- Reservoir of an ultrasonic fogger: disinfectant 37 mm deep in a well, over eight discs under its floor, with a fan blowing the fog upward.
- Datum: middle of the tank's underside; y rearward, z up.
- Below: housing, 350 × 370 mm inside at its rim, with M5 seats at (±145, ±137), z = -155.
- Above: tank with 16 kg of liquid, at z = 0, held by M6 rods at (±114, -114) and (±121, 121). Its valve is at (78, 122), tip z = -17; its 170 mm fog hood is central. A 72 mm dome in its underside, 28 mm high, gives the fan's air room at (-58, 121).
- Gasket under the tank: foam, 206 × 266 mm inside, 10 mm wide, centred at (0, 31).
- Discs: holders 25 × 5 mm, O-rings 20 × 2.5 mm, 17 mm window, pressed up by one flat plate.
- Fan: 60 mm square, holes 50 mm apart, under (-58, 121).
- Float lever: 4 mm pivot pins at (69, 122), z = -19.5. A post under the tank keeps them down.
- Level switch: M8 neck through the well's floor at (0, 0), with its own sealing face.
- Hoses, 8 mm bore: overflow (78, 88), drain (-75, -68).
- Two drivers, holes 44 × 140 mm apart, at (±134, 0), and a board, holes 100 × 50 mm apart, at (0, -135), hang underneath and must stay dry.
- Hypochlorous acid, 3% peroxide. 1,000 a year.

So many seats, tubes and bosses in one watertight piece call for a moulding, and 1,000 a year carries the tool. PP resists both liquids. Walls are 3 mm, drafted about 1°.

The well is 190 × 248 mm and 64 mm deep. Its discs lie on a 58 mm radius, under the hood. Clamp bosses leave 1.85 mm for each 2.5 mm O-ring, a squeeze of 26%. PP creeps, so three ring ribs and eight spokes, 6 mm high, tie the disc seats to those bosses.

A 21 mm splash wall surrounds the well and supports the tank. The fan's stack rises 8 mm above the tank's underside, out of reach of slosh. A standpipe, 61 mm high, spills before the well overflows, and a baffle damps waves.

Four hollow legs, braced by webs, carry the load to the housing's seats. A pillar with pegs holds the float's pins. Drivers and board screw to bosses outside the splash wall, away from the liquid.

The model, in build123d:

```python
"""Basin."""

import math
from build123d import *

SIDES = (-1, 1)


def both_sides(*spots):
    """The spots, and their mirror images across the plane x = 0."""
    return [(s * x, y) for s in SIDES for x, y in spots]


def corners(x, y, about=(0, 0)):
    """Four spots, x and y to each side of a middle."""
    return [(about[0] + sx * x, about[1] + sy * y) for sx in SIDES for sy in SIDES]


def ring_of(radius, count, start=0):
    return [(radius * math.cos(a), radius * math.sin(a)) for a in (math.radians(start + 360 * k / count) for k in range(count))]


def slope(degrees):
    return math.tan(math.radians(degrees))


CLEAR = {3: 3.4, 4: 4.5, 5: 5.5, 6: 6.6}  # clearance holes
INSERT_D, INSERT_L = 7, 10  # heat-set, M6
PILOT = {2.9: 2.3, 3.5: 2.8}  # for tapping screws in plastic
BOSS_D = 6.5
BOARD_EDGE = 5  # screw holes from a board's edges
FOG_CABLE_AT = (-100, -68)
DOWNPIPE_AT = (78, 135)
BARB_D, BARB_BORE, BARB_L = 8.6, 6, 20
FOG_DRAIN = (-75, -68)
TRAY_Z = 389
FOG_Y, SEAM_Z = 47, 547
HOUSING_H = 153
WALL = 3
DRAFT, FINE_DRAFT = 1, 0.6  # degrees
FOOT_H = SEAM_Z - HOUSING_H - TRAY_Z
LEGS = corners(145, 137)
BASIN_DECK, BASIN_Z = (336, 360), -21
FOG_BOSS_H = 10  # board and drivers hang under the basin's deck, outside the splash wall, and are wired to it on the bench
FOG_BOARD_Z = BASIN_Z - WALL - FOG_BOSS_H
FOG_BOARD_AT, FOG_BOARD = (0, -135), (110, 60)
PIEZO_DRIVER_X = 134
PIEZO_DRIVER_SCREWS = corners(22, 70)
WELL, WELL_Y, WELL_Z = (190, 248), 34, -85
WELL_UNDER = WELL_Z - WALL
LEG_TIP_D, LEG_WALL = 19.5, 2.5
DISC_RING_R = 58
DISCS = ring_of(DISC_RING_R, 8, 22.5)
DISC_HOLDER = 25
DISC_H = 5
DISC_HOLE = 17
SEAT_H, SEAT_T, SEAT_RIB_PITCH = 6, 1.8, 10  # collars and ribs under the discs' seats
SEAL_FITTED = 1.85
CLAMP_Z = WELL_UNDER - SEAL_FITTED - DISC_H
CLAMP_SCREWS = ring_of(DISC_RING_R, 8)
FAN_AT = (-58, 121)
FAN_SCREWS = corners(25, 25)
STACK_ROOT, STACK_BORE, STACK_WALL, STACK_Z = 55, 48, 2.2, 8
GASKET = (216, 276)
GASKET_Y = 31
GASKET_W = 10
GASKET_R = 22
VALVE_AT = (78, 122)
VALVE_TIP_Z = -17
LID_T = 2.5
VALVE_ARM = 9
ARM_W = 10
TRUNNION_D = 4
PILLAR_D = 20
PIVOT_AT, PIVOT_Z = (VALVE_AT[0] - VALVE_ARM, VALVE_AT[1]), VALVE_TIP_Z - LID_T
LEVEL_AT, LEVEL_NECK = (0, 0), 8  # among the discs, where the slosh has its node
STANDPIPE_BORE, STANDPIPE_Z = 14, BASIN_Z - WALL
WELL_BAFFLE_Y, WELL_BAFFLE_END, WELL_BAFFLE_Z = 80, 64, -30
WEB_H, WEB_T = 55, 2.4
TANK_BOLTS = both_sides((114, -114), (121, 121))
BOLT_TUBE_D = 14


def holes(plane, spots, d, reach=1000):
    with BuildSketch(plane) as sketch:
        with Locations(*spots):
            Circle(d / 2)
    extrude(sketch.sketch, amount=reach, both=True, mode=Mode.SUBTRACT)


def turned(profile):
    """A solid of revolution about z, from (radius, z) points."""
    with BuildPart() as solid:
        with BuildSketch(Plane.XZ):
            Polygon(*profile, align=None)
        revolve(axis=Axis.Z)
    return solid.part


def tapered(size, radius, z0, z1, draft, y=0):
    """A rounded block that has its size at z0, and narrows by its draft towards z1."""
    with BuildPart() as solid:
        with BuildSketch(Plane.XY.offset(z0)):
            with Locations((0, y)):
                RectangleRounded(*size, radius)
        extrude(amount=z1 - z0, taper=draft)
    return solid.part


def rib_ring(size, radius, t, z0, z1, y=0):
    """A closed rib, t thick at its root z0, whose middle line has the given size."""
    outer = tapered((size[0] + t, size[1] + t), radius + t / 2, z0, z1, FINE_DRAFT, y)
    return outer.cut(tapered((size[0] - t, size[1] - t), radius - t / 2, z0, z1, -FINE_DRAFT, y))


def collar(bore, t, z0, z1):
    """A round rib or boss with draft on both faces, t thick at its tip z1."""
    lean = abs(z1 - z0) * slope(FINE_DRAFT)
    return turned([(bore / 2 - lean, z0), (bore / 2 + t + lean, z0), (bore / 2 + t, z1), (bore / 2, z1)])


def peg(d, z0, z1, draft=DRAFT):
    """A drafted round boss, d across at its tip z1."""
    return turned([(0, z0), (d / 2 + abs(z1 - z0) * slope(draft), z0), (d / 2, z1), (0, z1)])


def pilot(screw, mouth, end):
    """A moulded hole for a tapping screw, which has its size half way in."""
    return peg(PILOT[screw] - abs(end - mouth) * slope(FINE_DRAFT), mouth, end, FINE_DRAFT)


def repeat(solid, spots, mode=Mode.ADD):
    add([solid.moved(Location((*spot, 0))) for spot in spots], mode=mode)


def board_holes(size, about=(0, 0)):
    return corners(size[0] / 2 - BOARD_EDGE, size[1] / 2 - BOARD_EDGE, about)


def shifted(spots, by):
    return [(x + by[0], y + by[1]) for x, y in spots]


FOG_BOSSES = board_holes(FOG_BOARD, FOG_BOARD_AT) + both_sides(*shifted(PIEZO_DRIVER_SCREWS, (PIEZO_DRIVER_X, 0)))
SOLE = -HOUSING_H - FOOT_H
FOG_OVERFLOW, FOG_INLET = shifted([DOWNPIPE_AT, FOG_CABLE_AT], (0, -FOG_Y))


def basin_room(inset):
    """The basin's well and four legs, inset from their outer faces."""
    grow, tip = WALL - inset, SOLE + WALL
    with BuildPart() as room:
        add(tapered((WELL[0] + 2 * grow, WELL[1] + 2 * grow), 12 + grow, BASIN_Z, WELL_Z - grow, DRAFT, WELL_Y))
        repeat(peg(LEG_TIP_D - 2 * LEG_WALL * inset / WALL, BASIN_Z, tip + inset, 1.4), LEGS)
    return room.part


FAN_BOSSES = shifted(FAN_SCREWS, FAN_AT)
PILLAR_Z = PIVOT_Z - TRUNNION_D / 2
BARB_Z = WELL_UNDER - BARB_L


def stack_room(out):
    """The fan's stack, out from its inner face."""
    return turned([(0, WELL_UNDER), (STACK_ROOT / 2 + out, WELL_UNDER), (STACK_BORE / 2 + out, STACK_Z), (0, STACK_Z)])


def leg_web(leg):
    """A drafted web under the basin's deck, from a leg to the nearest part of the well."""
    reach = WELL[1] / 2 - 12
    start = Vector(*leg, BASIN_Z)
    way = Vector(math.copysign(WELL[0] / 2 - 12, leg[0]), max(WELL_Y - reach, leg[1]), BASIN_Z) - start
    root, tip = WEB_T / 2, WEB_T / 2 - WEB_H * slope(FINE_DRAFT)
    with BuildPart() as web:
        with BuildSketch(Plane(start, x_dir=Vector(0, 0, 1).cross(way), z_dir=way)):
            Polygon((-root, -1), (-tip, -WEB_H), (tip, -WEB_H), (root, -1), align=None)
        extrude(amount=way.length)
    return web.part


def seat_spoke(boss):
    """A drafted rib under the well, through a boss of the clamp plate, from the inner ring to the outer."""
    root, tip = SEAT_T / 2 + (SEAT_H + 1) * slope(FINE_DRAFT), SEAT_T / 2
    with BuildPart() as spoke:
        with BuildSketch(Plane((*boss, WELL_UNDER), x_dir=(-boss[1], boss[0], 0), z_dir=(*boss, 0))):
            Polygon((-root, 1), (-tip, -SEAT_H), (tip, -SEAT_H), (root, 1), align=None)
        extrude(amount=SEAT_RIB_PITCH, both=True)
    return spoke.part


under, deck_under = WELL_UNDER, BASIN_Z - WALL
with BuildPart() as basin:
    with BuildSketch(Plane.XY.offset(deck_under)):
        RectangleRounded(*BASIN_DECK, 20)
    extrude(amount=WALL)
    add(basin_room(0))
    add([leg_web(leg) for leg in LEGS])
    add(basin_room(WALL), mode=Mode.SUBTRACT)
    holes(Plane.XY, LEGS, CLEAR[5])
    # rings and spokes tie the discs' seats to the bosses, so that the floor doesn't give under the seals
    add([collar(2 * (DISC_RING_R + k * SEAT_RIB_PITCH) - SEAT_T, SEAT_T, under + 1, under - SEAT_H) for k in (-1, 0, 1)])
    add([seat_spoke(boss) for boss in CLAMP_SCREWS])
    repeat(peg(DISC_HOLDER + SEAT_T, under, CLAMP_Z), DISCS, Mode.SUBTRACT)
    # seats of the discs, and the bosses of their clamp plate
    holes(Plane.XY, DISCS, DISC_HOLE)
    repeat(collar(DISC_HOLDER + 0.5, SEAT_T, under + 1, under - SEAT_H), DISCS)
    repeat(peg(BOSS_D, under + 1, CLAMP_Z), CLAMP_SCREWS)
    repeat(peg(BOSS_D, WELL_Z - 1, WELL_Z + 5), CLAMP_SCREWS)
    repeat(pilot(2.9, CLAMP_Z, CLAMP_Z + 12.5), CLAMP_SCREWS, Mode.SUBTRACT)
    # the fan's stack and bosses; the bosses of board and drivers
    repeat(stack_room(STACK_WALL), [FAN_AT])
    repeat(stack_room(0), [FAN_AT], Mode.SUBTRACT)
    repeat(peg(BOSS_D + 0.5, WELL_Z - 1, WELL_Z + 8), FAN_BOSSES)
    repeat(pilot(3.5, under, under + 8.5), FAN_BOSSES, Mode.SUBTRACT)
    repeat(peg(BOSS_D, deck_under + 1, FOG_BOARD_Z), FOG_BOSSES)
    repeat(pilot(2.9, FOG_BOARD_Z, deck_under), FOG_BOSSES, Mode.SUBTRACT)
    # the float's hollow pillar, with a pair of pegs for each trunnion
    repeat(peg(PILLAR_D, WELL_Z - 1, PILLAR_Z, FINE_DRAFT), [PIVOT_AT])
    repeat(peg(PILLAR_D - 2 * LEG_WALL, under, PILLAR_Z - LEG_WALL, FINE_DRAFT), [PIVOT_AT], Mode.SUBTRACT)
    repeat(peg(2.6, PILLAR_Z - 1, PIVOT_Z + 4), corners(TRUNNION_D / 2 + 1.6, ARM_W / 2 + 1.7, PIVOT_AT))
    # the splash wall, which locates the gasket and carries the tank's floor
    add(rib_ring((GASKET[0] - GASKET_W - 2.8, GASKET[1] - GASKET_W - 2.8), GASKET_R - GASKET_W / 2 - 1.4, 2.4, BASIN_Z, 0, GASKET_Y))
    holes(Plane.XY, [LEVEL_AT], LEVEL_NECK + 0.2)
    # a baffle from the wall on the -x side; the standpipe, which spills if the valve leaks; plain tapered spigots for both hoses, which band clips hold
    with BuildSketch(Plane.XY.offset(WELL_Z - 1)):
        with Locations((WELL_BAFFLE_END, WELL_BAFFLE_Y)):
            Rectangle(WELL_BAFFLE_END + WELL[0] / 2 + 1, WEB_T, align=(Align.MAX, Align.CENTER))
    extrude(amount=WELL_BAFFLE_Z - WELL_Z + 1, taper=FINE_DRAFT)
    repeat(collar(STANDPIPE_BORE, 1.4, WELL_Z - 1, STANDPIPE_Z), [FOG_OVERFLOW])
    repeat(peg(BARB_D - 0.2, under + 1, BARB_Z, FINE_DRAFT), [FOG_DRAIN, FOG_OVERFLOW])
    repeat(peg(BARB_BORE, WELL_Z, BARB_Z, FINE_DRAFT), [FOG_DRAIN, FOG_OVERFLOW], Mode.SUBTRACT)
    # the bosses of the tank's bolts
    repeat(peg(BOLT_TUBE_D, BASIN_Z - 1, 0, FINE_DRAFT), TANK_BOLTS)
    repeat(turned([(0, 0), (INSERT_D / 2, 0), (INSERT_D / 2, -INSERT_L), (INSERT_D / 2 - 0.15, BASIN_Z), (0, BASIN_Z)]), TANK_BOLTS, Mode.SUBTRACT)

result = basin.part
```
